This gear tilts the head of a painting robot's wrist, and a second shaft runs through it. Distances are along its axis from the point where it crosses the driving gear's axis at 90°.

- Driving gear: straight mitre, module 3, 22 teeth, 10 mm face.
- Outside: two bearings of 50 mm bore, at 40 to 47 and 61 to 68 mm, with a 0.5 mm shim ahead of the first; then a seal sleeve of 50 mm bore to 78 mm.
- Head: face at 78 mm, with a 50.04 mm recess 4 mm deep and six 5.5 mm holes on a 39 mm circle.
- Inside: two 15 x 28 x 7 mm bearings at 36 to 43 and 75 to 82 mm, with a 19 mm spacer between their inner rings. A 26 mm gear hub turns ahead of them, up to 35 mm.
- Peak torque 35 N m, in grease.
- 30 a year.

I make gear and spindle one piece, since a joint between them would take length that the bearings need. The 22 teeth match the driver. At 35 N m the force at mid-face is 35 / 0.0295 = 1.2 kN, about 120 MPa at the root. Case-hardened 16MnCr5 takes that and resists wear.

Behind the teeth a 55 mm shoulder ends at 39.5 mm, leaving room for the shim. From there one 50 mm seat runs to 82 mm and carries both bearings, the sleeve and the head's recess, so they all share one ground diameter.

The bore is 28 mm at both ends for the inner bearings, and clears the 26 mm hub by 1 mm all round. A 24 mm land between 43 and 75 mm spaces the outer rings and clears the spacer. Six M5 threads in the end face hold the head, with 3 mm of wall on either side of each.

The part in CadQuery (millimetres):

```python
"""Bend spindle gear."""

import math
import cadquery as cq


class Sizes:
    """A set of named sizes."""

    def __init__(self, module, teeth, face):
        self.module = module
        self.teeth = teeth
        self.face = face


WRIST_OFFSET = 120
BIG_MITRE = Sizes(module=3, teeth=22, face=10)
MITRE_PLAY = 0.02  # taken off each tooth; the pairs are run in with lapping paste
MESH_SHIM = 0.5
HEAD_IN = 42
PITCH = {3: 0.5, 4: 0.7, 5: 0.8, 6: 1, 8: 1.25, 10: 1.5, 12: 1.75, 16: 2, 20: 2.5}
CORE = {3: 2.5, 4: 3.3, 5: 4.2, 6: 5, 8: 6.8, 10: 8.5, 12: 10.2, 16: 14, 20: 17.5}


def turned(*outline):
    """A body of revolution about z from (diameter, z) corners."""
    points = [(d / 2, z) for d, z in outline]
    return cq.Workplane("XZ").polyline(points).close().revolve(360, (0, 0, 0), (0, 1, 0))


def tapped(d, depth):
    """A blind thread, with its core hole and the drill's point."""
    floor = depth + 3 * PITCH[d]
    return turned((0, 0), (d, 0), (d, -depth), (CORE[d], -depth), (CORE[d], -floor), (0, -floor - 0.3 * CORE[d]))


def tooth_angle(module, teeth, r, backlash):
    """Half the angle that a 20 degree involute tooth fills at radius r, in radians."""
    pitch_r, involute = module * teeth / 2, lambda a: math.tan(a) - a
    base_r = pitch_r * math.cos(math.radians(20))
    return (math.pi * module / 2 - backlash) / (2 * pitch_r) + involute(math.radians(20)) - involute(math.acos(min(1, base_r / r)))


def cone_point(gear, height, share=1.0):
    """(diameter, z) of a point on a mitre gear's back cone, height above the pitch cone; share scales it toward the apex."""
    r, lift = gear.module * gear.teeth / 2, height / math.sqrt(2)
    return 2 * (r + lift) * share, (r - lift) * share


def toe_share(gear):
    return 1 - gear.face / (gear.module * gear.teeth / math.sqrt(2))


def mitre_gap(gear):
    """Root, pitch and tip points of a tooth gap's flank on the back cone: (half width, height)."""
    teeth = gear.teeth * math.sqrt(2)
    back = gear.module * teeth / 2
    turn = lambda r: math.pi / teeth - tooth_angle(gear.module, teeth, r, MITRE_PLAY)
    return [(r * math.sin(turn(r)), r * math.cos(turn(r)) - back) for r in (back - 1.3 * gear.module, back, back + 1.25 * gear.module)]


def mitre_gear(gear, bore, *hub):
    """A straight mitre gear with its apex at the origin; hub runs from the back face round to the bore."""
    toe, root, r = toe_share(gear), -1.5 * gear.module, gear.module * gear.teeth / 2
    front = cone_point(gear, gear.module, toe)
    sections = []
    for share in (toe - 0.25, 1.05):
        plane = cq.Plane(origin=(r * share, 0, r * share), xDir=(0, -1, 0), normal=(1, 0, 1))
        right = [(w * share, h * share) for w, h in mitre_gap(gear)]
        left = [(-w, h) for w, h in right]
        section = (
            cq.Workplane(plane)
            .moveTo(*right[0])
            .threePointArc(right[1], right[2])
            .lineTo(*left[2])
            .threePointArc(left[1], left[0])
            .close()
        )
        sections.append(section.val())
    gap = cq.Solid.makeLoft(sections, True)
    gaps = cq.Workplane("XY").polarArray(0, 0, 360, gear.teeth).eachpoint(lambda loc: gap.moved(loc))
    dish = cone_point(gear, root, toe)
    wheel = turned((bore, dish[1]), dish, front, cone_point(gear, gear.module), cone_point(gear, root), *hub)
    return wheel.cut(gaps)


BIG_BACK = cone_point(BIG_MITRE, -1.5 * BIG_MITRE.module)[1]
SPINDLE_END, SPINDLE_CIRCLE = WRIST_OFFSET - HEAD_IN + 4, 39
CROSS_SPAN = (43, SPINDLE_END - 7)
END_CHAMFER = 0.5

gear = mitre_gear(
    BIG_MITRE,
    28,
    (55, BIG_BACK),
    (55, 40 - MESH_SHIM),
    (50, 40 - MESH_SHIM),
    (50, SPINDLE_END - END_CHAMFER),
    (50 - 2 * END_CHAMFER, SPINDLE_END),
    (28 + 2 * END_CHAMFER, SPINDLE_END),
    (28, SPINDLE_END - END_CHAMFER),
    (28, CROSS_SPAN[1]),
    (24, CROSS_SPAN[1]),
    (24, CROSS_SPAN[0]),
    (28, CROSS_SPAN[0]),
)

thread = tapped(5, 11).val()
threads = (
    cq.Workplane("XY", origin=(0, 0, SPINDLE_END))
    .polarArray(SPINDLE_CIRCLE / 2, 0, 360, 6, rotate=False)
    .eachpoint(lambda loc: thread.moved(loc))
)

result = gear.cut(threads)
```
